Between the piston of an air-operated gas valve and its metal diaphragms sits a sliding pusher. Heights are from its lowest point when shut. There it presses three thin foils onto a seat ring from Ø8.4 to Ø9.8, whose face is dished to a radius of 50 mm. A flat stem tip of Ø7.85 pushes on its top at 8.3 mm with 548 N. It slides in a Ø10 guide that runs from 3.8 to 9.8 mm; below the guide is a Ø15 recess, whose ceiling at 3.8 mm must stop it after 0.8 mm of lift, within a few hundredths. Gas under the foils can then push it up with some 260 N. It never touches the gas, works at -40 to 80 °C and makes 100,000 strokes. The yearly need is 5,000.

The pusher rubs on hard foil and strikes a stop at every stroke, so it is 17-4PH, turned, aged to about 42 HRC and polished.

Its underside is a crown of 50 mm radius, matching the dished seat, so the foils are pressed over the ring's whole width. The head is Ø14, wider than the seat and free in the Ø15 recess, with its lower edge rounded R0.6 to spare the foil.

The head is exactly 3 mm high, which leaves 0.8 mm to the ceiling at 3.8 mm. Its flat shoulder around the shank is the stop. No other length of the button affects the lift.

The shank is Ø9.9 and ends at 8.3 mm. It stands 4.5 mm into the guide when shut and 5.3 mm when open. The 0.1 mm of play is enough to do without grinding.

The part in FreeCAD (millimetres):

```python
"""Button."""

import math

import FreeCAD as App
import Part
from FreeCAD import Vector

EDGE = 0.3
PLAY = 0.1
GUIDE_D, HEAD_D, HEAD_H, HEAD_R, BUTTON_R, BUTTON_L = 10, 14, 3, 0.6, 50, 8.3


def dome(x):
    """The point of the domed underside at this distance from the z axis."""
    return Vector(x, 0, BUTTON_R - math.sqrt(BUTTON_R**2 - x**2))


centre, rim = dome(0), dome(HEAD_D / 2)
profile = Part.Wire([
    Part.Arc(centre, dome(HEAD_D / 4), rim).toShape(),
    Part.makeLine(rim, Vector(HEAD_D / 2, 0, HEAD_H)),
    Part.makeLine(Vector(HEAD_D / 2, 0, HEAD_H), Vector(0, 0, HEAD_H)),
    Part.makeLine(Vector(0, 0, HEAD_H), centre),
])
head = Part.Face(profile).revolve(Vector(0, 0, 0), Vector(0, 0, 1), 360)
head_rim = [e for e in head.Edges if e.Length > 3 * HEAD_D and e.CenterOfMass.z < HEAD_H / 2]
head = head.makeFillet(HEAD_R, head_rim)

guide = Part.makeCylinder((GUIDE_D - PLAY) / 2, BUTTON_L - HEAD_H, Vector(0, 0, HEAD_H))
guide_rim = [e for e in guide.Edges if e.BoundBox.ZMin > BUTTON_L - 0.01]
guide = guide.makeChamfer(EDGE, guide_rim)

result = head.fuse(guide).removeSplitter()
Part.show(result)
```
